The motor and encoder cables of a welding robot's arm plug in at its base, through a window 150 x 84 mm in a casting. The plate that closes it lies on a flat face of 190 x 130 mm, centred on the window, with M5 threads at 166 x 104 mm. It carries a 40-pole connector (opening 86 x 35 mm, flange 113 x 44 mm, four M4 screws at 103 x 32 mm) and a round encoder connector (20.5 mm hole, flange 32 mm square, four M3 screws at 25 mm square). Inside it also holds a circuit board of 46 x 70 mm on four M3 pillars at 36 x 60 mm, and an M6 earth screw. Cables up to 21 mm thick are plugged in by hand. Forty a year.

Everything that the wiring needs at this point sits on one plate, so it can be wired on the bench and then screwed on. It measures 180 x 118 mm, which covers the window and the M5 threads.

The screws for the connectors, board and earth all thread into the plate itself. That sets its thickness: 6 mm gives the M6 earth screw one full diameter of thread, where 3 mm sheet would give only three turns. Aluminium 5052 laser-cuts cleanly, conducts the earth current and stays stiff when a heavy plug is pushed in.

The large connector lies low and to the left, with the encoder connector above it and 7 mm between their flanges. The board takes the right-hand side, 8 mm clear of the large opening. The earth screw sits in the space left between encoder connector and board.

The part in CadQuery (millimetres):

```python
"""Connector plate."""

import cadquery as cq


def corners(dx, dy, x=0, y=0):
    return [(x + i * dx / 2, y + j * dy / 2) for i, j in ((-1, -1), (1, -1), (1, 1), (-1, 1))]


def shifted(places, x, y):
    return [(px + x, py + y) for px, py in places]


CLEAR = {3: 3.4, 4: 4.5, 5: 5.5, 6: 6.6, 8: 9, 10: 11, 12: 13.5, 16: 17.5, 20: 22}
ENCODER_SOCKET = dict(screws=corners(25, 25), hole=20.5)  # M23 flange socket
PANEL = dict(
    w=180,
    h=118,
    t=6,
    screws=corners(166, 104),
    cut=(86, 35),
    socket=(-28, -18),
    socket_screws=corners(103, 32, -28, -18),
    encoders=(-40, 27),
    earth=(-5, 27),
    studs=corners(36, 60, 46, 0),
)
EARTH = dict(screw=(6, 10))


def block(dx, dy, height, radius):
    """A rectangle from z = 0 to height, with round corners."""
    return (
        cq.Workplane("XY")
        .box(dx, dy, height, centered=(True, True, False))
        .edges("|Z")
        .fillet(radius)
    )


plate = block(PANEL["w"], PANEL["h"], PANEL["t"], radius=5)
plate = plate.cut(block(*PANEL["cut"], PANEL["t"], radius=2).translate((*PANEL["socket"], 0)))

result = (
    plate.faces(">Z")
    .workplane(origin=(0, 0, PANEL["t"]))
    .pushPoints(PANEL["screws"])
    .hole(CLEAR[5])
    .pushPoints(PANEL["socket_screws"])
    .hole(4)
    .pushPoints(PANEL["studs"])
    .hole(3)
    .pushPoints([PANEL["encoders"]])
    .hole(ENCODER_SOCKET["hole"])
    .pushPoints(shifted(ENCODER_SOCKET["screws"], *PANEL["encoders"]))
    .hole(3)
    .pushPoints([PANEL["earth"]])
    .hole(EARTH["screw"][0])
)
```
